- Pushes and pulls between a servo's arm and the inner end of a robot leg's lifting link.
- Datum: the arm's pin. The joint at the other end has its centre 41 mm away.
- Arm: 2.5 mm thick, 12.5 mm from shaft to pin, with a hub 9.7 mm across and an idle end that runs on 13.5 mm past the shaft, tapering to 4.6 mm wide. It holds a 5 mm pivot ball, 3.8 mm wide, on a 2.5 × 10 mm dowel pin, so that the rod can lean by 3.6°, but by no more than 1.8° when arm and rod are folded to 24° or less. The servo's boss ends 5.1 mm from the arm's mid-plane.
- The angle between arm and rod runs from 157° down to 22°.
- Far joint: a 3.47 mm stem, 12 mm long, with a groove 2 mm wide and 2.2 mm in core, centred 9.5 mm from its shoulder. The shoulder is 6 mm from the joint's centre. The stem must swivel under load without coming out; a flanged bush (4.52 mm outside, 7.8 mm long, flange 0.5 mm) is available.
- Lifting link: 6.1 mm thick and 9.5 mm high, its end face 6.5 mm from the far joint's centre and square to the joint's other stem. With the leg swung 35° aside, that stem closes to 70° with the rod. The link's corner toward the rod is bevelled by 3 mm.
- Up to 390 N either way when stalled. 120 a year.

At 22° the arm folds almost into the rod, and that decides the shape. A slot 3.97 mm wide, reaching 20.3 mm past the pin, takes arm and ball. The arm's idle end enters it to 18.9 mm from the pin, where a lean of 1.8° shifts it by 0.6 mm; with half the arm's thickness that makes 1.85 mm, and the slot's rounded end leaves 1.9. A 12.7 mm scallop in one edge makes room for the hub, and 0.8 mm off one face clears the servo's boss.

The scallop leaves 3.3 mm of height, 2.3 mm off the line of force. At 390 N that gives 103 MPa of bending and 25 of direct stress. 6061-T6 bears this, so the rod is sawn and milled from 5/16 × 3/8 inch bar.

The dowel slips through the near cheek and is pressed into the far one.

At the other end a 4.5 mm seat takes the bush. Its flange puts the rod's face 6.5 mm from the joint's centre. A 1.5 mm cross hole, 2.05 mm off the axis, takes a spring pin that stands in the stem's groove and clears its floor by 0.2 mm, so the stem turns but stays in. The end is chamfered 0.9 mm to clear the lifting link.

The model, in CadQuery:

```python
"""Lift rod."""

from math import radians, tan
import cadquery as cq

IN_5_16 = 7.938
IN_3_8 = 9.525
IN_3_4 = 19.05
LEAD_IN = 0.3
POST_T = IN_3_4
ROD_W, ROD_T, ROD_TAIL, ROD_SLOT_W = IN_5_16, IN_3_8, 3.5, 3.97
LIFT_ROD_L, LIFT_ROD_SLOT = 41, 20.3
LIFT_ROD_EDGE = 0.9  # its chamfered end clears the lever as the leg swings
ROD_PIN_SLIP = 2.52
ROD_PIN_SEAT = 2.48
ROD_SCALLOP, ROD_SCALLOP_D, ROD_STEP, ROD_STEP_END = (11.6, 5.7), 12.7, 0.8, 20  # room for the lift horn's hub and for the servo's boss
KNUCKLE_BACK = 6
STEM_L = 12
GROOVE_AT = POST_T / 2
STEM_BUSH_L = 7.8
STEM_FLANGE_T = 0.5
STEM_BUSH_EDGE = 0.2
SWIVEL_SEAT, SWIVEL_DRILL, SWIVEL_REAM, SWIVEL_DEPTH = 4.5, 4.3, STEM_BUSH_L + 0.5, STEM_L  # behind the bush the stem touches no aluminium, and the room holds grease
SWIVEL_BACK, KEEPER_AT = KNUCKLE_BACK + STEM_FLANGE_T, GROOVE_AT - STEM_FLANGE_T
KEEPER_D = 1.5
KEEPER_OFF = 2.05
LIFT_ROD_END = LIFT_ROD_L - SWIVEL_BACK


def swivel_socket(end):
    """A drilled and reamed hole that goes in from x = end, with the drill's point."""
    seat, drill = SWIVEL_SEAT / 2, SWIVEL_DRILL / 2
    return (
        cq.Workplane("XY")
        .polyline([
            (end, 0),
            (end, seat + STEM_BUSH_EDGE),
            (end - STEM_BUSH_EDGE, seat),
            (end - SWIVEL_REAM, seat),
            (end - SWIVEL_REAM, drill),
            (end - SWIVEL_DEPTH, drill),
            (end - SWIVEL_DEPTH - drill / tan(radians(59)), 0),
        ])
        .close()
        .revolve(360, (0, 0, 0), (1, 0, 0))
    )


ROD_KEEPER = (LIFT_ROD_END - KEEPER_AT, KEEPER_OFF)
ROD_TOP = cq.Workplane("XY", origin=(0, 0, ROD_T / 2))


def rod_blank(end, slot):
    """A bar with a slot and a cross-pin hole for the horn."""
    bar = (
        cq.Workplane("XY")
        .box(end + ROD_TAIL, ROD_W, ROD_T, centered=(False, True, True))
        .translate((-ROD_TAIL, 0, 0))
    )
    horn_slot = cq.Workplane("XZ").slot2D(2 * slot, ROD_SLOT_W).extrude(ROD_W, both=True)
    step = ROD_TOP.box(2 * ROD_STEP_END, 2 * ROD_W, 2 * ROD_STEP)
    return (
        bar.cut(horn_slot)
        .cut(step)
        .copyWorkplane(ROD_TOP)
        .pushPoints([(0, 0)])
        .hole(ROD_PIN_SEAT)
        .copyWorkplane(cq.Workplane("XY", origin=(0, 0, ROD_T / 2 - ROD_STEP)))
        .pushPoints([(0, 0)])
        .cskHole(ROD_PIN_SLIP, ROD_PIN_SLIP + 2 * LEAD_IN, 90, depth=ROD_T / 2)
    )


result = (
    rod_blank(LIFT_ROD_END, LIFT_ROD_SLOT)
    .faces(">X")
    .edges()
    .chamfer(LIFT_ROD_EDGE)
    .copyWorkplane(ROD_TOP)
    .pushPoints([ROD_SCALLOP])
    .hole(ROD_SCALLOP_D)
    .cut(swivel_socket(LIFT_ROD_END))
    .copyWorkplane(ROD_TOP)
    .pushPoints([ROD_KEEPER])
    .hole(KEEPER_D)
)
```
